This part joins motor, rear shaft bearing and brake to the back of a robot joint's gear. Distances run backward from the gear's back face.

- Gear: recess 92 mm across, 2 mm deep; six M4 threads, 8 mm deep, on a 104 mm circle from 30°. The drive is slid through a 115 mm bore.
- Seal plate 86.45 mm across, its rim from −1.8 to 1 mm.
- Stator 85 × 23 mm, starting at 8.5 mm; its windings stand out 5.5 mm at both ends and need 2 mm to metal. Up to 5 N m.
- Bearing outer ring 52 × 7 mm, starting at 40 mm; 300 N of thrust both ways.
- Brake face at 48.5 mm: pilot 51.96 mm, 1.4 mm long, which backs the bearing; three M3 screws on a 78 mm circle from 0°.
- Motor leads leave sideways at 0° through a bush for a 6 mm hole; one M3 earth point.
- One in each arm, 2,000 a year.

Stator, bearing and gear must share one axis, so the part is a cup turned from 6061-T6, which also carries the motor's heat away.

The outside is 92 mm, with a 1.8 mm long pilot for the gear's recess. A 114.5 mm flange, 5 mm thick, takes the M4 screws and still passes the 115 mm bore.

The stator is bonded in a bore of 85.05 mm against a 0.5 mm shoulder, with 3.5 mm of wall round it. At 5 N m the bond sees 5000/(42.5 × π × 85 × 23) = 0.02 MPa. Behind it, an 84 mm bore runs on for 7.5 mm, which gives the windings their 2 mm.

The end wall is 9.5 mm thick. A lip, 1 mm thick, stops the bearing in front, and the brake's pilot stops it behind. Thrust of 300 N shears the lip with about 2 MPa. The bearing's seat has 0.02 mm on the radius for retaining compound. The leads' hole starts on a small milled flat and meets the space behind the stator.

The part in FreeCAD (millimetres):

```python
"""Motor housing 32. A turned cup that holds the seal plate, the stator and the rear bearing, and carries the brake.
The gear's back face lies at z = -18, and the brief's distances run from there toward -z."""

import math
import FreeCAD as App
import Part
from FreeCAD import Vector

CLEARANCE = {2: 2.4, 2.5: 2.9, 3: 3.4, 4: 4.5, 5: 5.5, 6: 6.6, 8: 9}
LEAD_IN = 0.5  # chamfer on pilots, seats and shaft ends
PILOT_PLAY = 0.04  # off the spigot's diameter
BOND_PLAY = 0.05  # room for adhesive in a round seat


def polar(radius, angle):
    return radius * math.cos(math.radians(angle)), radius * math.sin(math.radians(angle))


BEARING_FIT = 0.02  # on the radius of the rear bearing's seat, room for retaining compound
BEARING_LIP = 1
BRAKE_PILOT = 1.5
RECESS, NOSE_GAP = 2, 0.2  # the motor housing's pilot in the gear, and its gap to the floor, which an O-ring closes
PLATE_T = 2.8
END_TURN_ROOM = 2  # from the winding to any metal
STATOR_SHOULDER = 0.5
OUTLET_FLAT = 0.4
MOTOR_STUD = 3

# strain wave gear with its crossed roller bearing
body_d = 115
back = 18
# rear ball bearing
bearing_d = 52
bearing_w = 7
# frameless motor in its housing
stator_d = 85
stack = 23
overhang = 5.5
housing_d = 92
# circles of socket screws: thread, number of places, circle, the angle of the first
housing_m, housing_count, housing_circle, housing_start = 4, 6, 104, 30
housing_length = 12
brake_m, brake_count, brake_circle, brake_start = 3, 3, 78, 0
outlet_d = 6

housing_top = -back + RECESS - NOSE_GAP
plate_d = stator_d + 1.5
stack_top = housing_top - PLATE_T - END_TURN_ROOM - overhang
stack_foot = stack_top - stack
wall_top = stack_foot - overhang - END_TURN_ROOM
rear_bearing = wall_top - BEARING_LIP - bearing_w
housing_end = rear_bearing - BRAKE_PILOT
housing_t = housing_length - 2 * housing_m + 1
outlet_z = (stack_foot + wall_top) / 2
outlet_x = housing_d / 2 - OUTLET_FLAT
earth_angle = -housing_start - 180 / housing_count
earth_at = polar(housing_circle / 2, earth_angle)


def turn(profile):
    """Revolves an outline of (radius, height) about the z axis."""
    points = [Vector(r, 0, h) for r, h in profile]
    face = Part.Face(Part.makePolygon(points + points[:1]))
    return face.revolve(Vector(0, 0, 0), Vector(0, 0, 1), 360)


def drill(points, d, low, high):
    """A round tool from low to high at each point."""
    return [Part.makeCylinder(d / 2, high - low, Vector(x, y, low)) for x, y in points]


def bolt_points(count, circle, start):
    return [polar(circle / 2, start + 360 * k / count) for k in range(count)]


# From the front: outside, then inside.
front, flange, r, c = housing_top, -back - housing_t, housing_d / 2, LEAD_IN
pilot = r - PILOT_PLAY / 2
plate = plate_d / 2
stator = (stator_d + BOND_PLAY) / 2
shoulder = stator_d / 2 - STATOR_SHOULDER
bearing = bearing_d / 2 + BEARING_FIT
lip, stop = bearing_d / 2 - 1.5, wall_top - BEARING_LIP
outside = [
    (pilot - c, front), (pilot, front - c), (pilot, -back),
    (body_d / 2 - 0.25, -back), (body_d / 2 - 0.25, flange), (r, flange),
    (r, housing_end + c), (r - c, housing_end),
]
inside = [
    (plate + 0.3, front), (plate, front - 0.3), (plate, front - PLATE_T),
    (stator + 0.3, front - PLATE_T), (stator, front - PLATE_T - 0.3), (stator, stack_foot),
    (shoulder, stack_foot), (shoulder, wall_top), (lip, wall_top), (lip, stop),
    (bearing, stop), (bearing, housing_end + 0.3), (bearing + 0.3, housing_end),
]

part = turn(outside + inside[::-1])

holes = drill(bolt_points(housing_count, housing_circle, housing_start), CLEARANCE[housing_m], flange, -back)
holes += drill([earth_at], MOTOR_STUD, flange, -back)
holes += drill(bolt_points(brake_count, brake_circle, brake_start), brake_m, housing_end, wall_top)
part = part.cut(holes)

outlet_flat = Part.makeBox(1, 30, 2 * outlet_d, Vector(outlet_x, -15, outlet_z - outlet_d))
part = part.cut(outlet_flat)
outlet = Part.makeCylinder(outlet_d / 2, 7, Vector(outlet_x - 7, 0, outlet_z), Vector(1, 0, 0))
part = part.cut(outlet)

result = part
Part.show(result)
```
